- Shields a table drive from glue drips and leaning hands (150 N) while the table passes over it.
- Datum: x = 0 at mid-stroke, rearward positive; y = 0 on the drive's centre line; z = 0 on the bed.
- Front support: face at x -275, M3 threads at y ±52, z 27. Rear support: M3 threads at x 270, y ±52. Both supports have their tops at z 38.8; the front one has two notches there for the bars, 18 mm wide and 6 mm deep, at y ±45. The machine ends at x 276.5.
- The saddle's wings pass below, top at z 30. Screw heads, 7 mm across at y 21, ±32 and ±58, reach z 34. The table's cheeks run at y ±81, its underside at z 46.
- The base's deck is at z 20. A screw holds it at x -284, y 0, with its head up to z 22.4.
- Two steel bars, 512 x 16 x 5 mm, are bonded underneath at y ±45 as stiffeners.
- It must come off with the table in place. 400 a year.

The cover lives in a 12 mm gap between screw heads and table, so it has to be thin and still bear a hand. Sheet steel of 1.2 mm, with its top at z 40, leaves 6 mm to the table and 4.8 mm to the screw heads. The bars reach down to z 33.8, but run between the heads with 1.5 mm on each side. With the two bars bonded in, 150 N at mid-length bends it about 1.6 mm. Without them it would bend 5.8 mm and touch.

It is 158 mm wide, 2 mm clear of each cheek. Skirts 8.5 mm deep shed drips outside the rails and end 1.5 mm above the wings, so a full 150 N can just make them touch.

At the front a flap turns down to 1 mm above the deck, closes the end and takes two screws. Two more go down into the rear support. The rear end has no flap, so the cover slides out forwards under the table, with its bars passing through the front support's notches. Its front end must first be lifted 2 mm, since the head of the deck's screw in front of the flap stands 1.4 mm higher than the flap's lower edge; the 6 mm under the table leave room for that.

It is laser-cut, folded and powder-coated.

The part in build123d (millimetres):

```python
"""Y cover."""

from build123d import *

RIGHT = (1, 0, 0)
REAR = (0, 1, 0)
DOWN = (0, 0, -1)
UP = (0, 0, 1)
CLEARANCE = {3: 3.4, 4: 4.5, 5: 5.5, 6: 6.6, 8: 9.0}


def grid(xs, ys, zs):
    """All points of a pattern; each argument is one value or several."""
    many = lambda v: v if isinstance(v, (list, tuple)) else (v,)
    return [(x, y, z) for x in many(xs) for y in many(ys) for z in many(zs)]


def pair(half, about=0):
    return about - half, about + half


DEPTH = 600
DECK_Z = 120
PAN_T = 2
COVER_T = 1.2
FOOT_H = 14
FLOOR_Z = FOOT_H + PAN_T
BEARER_H = 65
DECK_T = 10
DECK_SEAT = 1
BEARER_TOP = FLOOR_Z + BEARER_H
STROKE = 400
OVERRUN = 1
Y_MID = 323.5
BUMPER_H = 16
SADDLE_X = 48
END_X, END_T = STROKE / 2 + SADDLE_X + OVERRUN + BUMPER_H, 10
BED_T = 10
BED_Z = BEARER_TOP + DECK_T - DECK_SEAT + BED_T
Y_COVER_Y, Y_COVER_TOP, Y_COVER_SCREW_Y, LIP_SCREW_Z, SKIRT = 79, 140 - BED_Z, pair(52), 127 - BED_Z, 8.5
CUT = Mode.SUBTRACT


def facing(spot, way):
    """A place whose z axis points that way."""
    return Plane(spot, REAR if way[0] else RIGHT, way).location


def boss(spots, way, d, length, mode=Mode.ADD):
    with Locations(*[facing(spot, way) for spot in spots]):
        Cylinder(d / 2, length, align=(Align.CENTER, Align.CENTER, Align.MIN), mode=mode)


def drill(spots, way, d, depth):
    boss(spots, way, d, depth, CUT)


def outline(plane, corners):
    """A sketch through corners (a, b) or (a, b, radius)."""
    with BuildSketch(plane) as sketch:
        with BuildLine():
            Polyline([c[:2] for c in corners], close=True)
        make_face()
        for a, b, radius in (c for c in corners if len(c) == 3):
            fillet(sketch.vertices().sort_by_distance((a, b, 0))[0], radius)
    return sketch.sketch


SKETCH_PLANES = {"x": (Plane.YZ, 1, RIGHT), "y": (Plane.XZ, -1, REAR), "z": (Plane.XY, 1, UP)}


def prism(axis, span, corners, mode=Mode.ADD):
    """Extrudes an outline along an axis; its corners are in the other two coordinates."""
    plane, sense, way = SKETCH_PLANES[axis]
    extrude(outline(plane.offset(sense * min(span)), corners), abs(span[1] - span[0]), way, mode=mode)


def folded(line, t):
    """The section of sheet that lies left of a line; bends have an inside radius of t, unless a corner gives one."""
    points = [Vector(*c[:2]) for c in line]
    ways = [(b - a).normalized() for a, b in zip(points, points[1:])]
    near, far = [], []
    for corner, p, before, after in zip(line, points, [ways[0], *ways], [*ways, ways[-1]]):
        mean = before + after
        q = p + Vector(-mean.Y, mean.X) * (t / (1 + before.dot(after)))
        turn, r = before.cross(after).Z, corner[2] if len(corner) == 3 else t
        near.append((p.X, p.Y) if abs(turn) < 1e-9 else (p.X, p.Y, r + t * (turn > 0)))
        far.append((q.X, q.Y) if abs(turn) < 1e-9 else (q.X, q.Y, r + t * (turn < 0)))
    return near + far[::-1]


lip, top = -END_X - END_T - COVER_T, Y_COVER_TOP
with BuildPart() as cover:
    prism("x", (lip + 3, DEPTH - Y_MID), folded([(Y_COVER_Y, top - SKIRT), (Y_COVER_Y, top), (-Y_COVER_Y, top), (-Y_COVER_Y, top - SKIRT)], COVER_T))
    prism("y", pair(Y_COVER_Y - 3), folded([(lip + 10, top), (lip, top), (lip, DECK_Z + 1 - BED_Z)], COVER_T))
    drill(grid(lip, Y_COVER_SCREW_Y, LIP_SCREW_Z), RIGHT, CLEARANCE[3], COVER_T)
    drill(grid(END_X + END_T / 2, Y_COVER_SCREW_Y, top), DOWN, CLEARANCE[3], COVER_T)

result = cover.part
```
